The battery compartment of a survey boat must stay dry to IP67. Its bought hatch ring is screwed down on a moulded polyethylene deck that is never quite flat, and this part seals between the two.

Given sizes:
- Cut-out in the deck 216 mm, flat seat out to 253, ring flange 252.
- Twelve metal collars, 8 mm in diameter and 2.6 high, stand on the seat on a 236 mm circle. The ring comes to rest on them.
- The screws are small, M4, and the deck's skin is soft, so the seal must not push hard.
- Years in sun, rain and 0 to 40 °C.

300 are needed each year.

A solid rubber sheet would push the soft deck away between the screws. Closed-cell EPDM sponge follows an uneven seat at low pressure, keeps water out of its cells and stands up to weather.

The collars fix the gap at 2.6 mm. A 4 mm sheet is then squeezed by 35%, which leaves something in hand where the deck sags.

The ring fills the whole flange, 252 mm outside and 216 inside. Twelve 8 mm holes fit round the collars and locate the gasket while the hatch ring is put on. Inside the holes an unbroken band of 6 mm remains, and outside them one of 4, so water that gets down a screw is still kept out.

The shape is flat and of one thickness, so a steel-rule die cuts it in a single stroke.

The part in OpenSCAD (millimetres):

```openscad
// Hatch gasket.

$fn = 96;

HATCH_HOLE = 216;
INSERT_COLLAR_D = 8;
RING_D = 252;
HATCH_SCREW_R = 118;
HATCH_SCREWS = 12;
GASKET_T = 4;  // closed-cell sponge, squeezed to the height of the inserts' collars

module ring_screws() {
    for (i = [0 : HATCH_SCREWS - 1])
        rotate((i + 0.5) * 360 / HATCH_SCREWS)
            translate([HATCH_SCREW_R, 0])
                children();
}

module gasket() {
    linear_extrude(height = GASKET_T)
        difference() {
            circle(d = RING_D, $fn = 360);
            circle(d = HATCH_HOLE, $fn = 360);
            ring_screws()
                circle(d = INSERT_COLLAR_D);
        }
}

gasket();
```
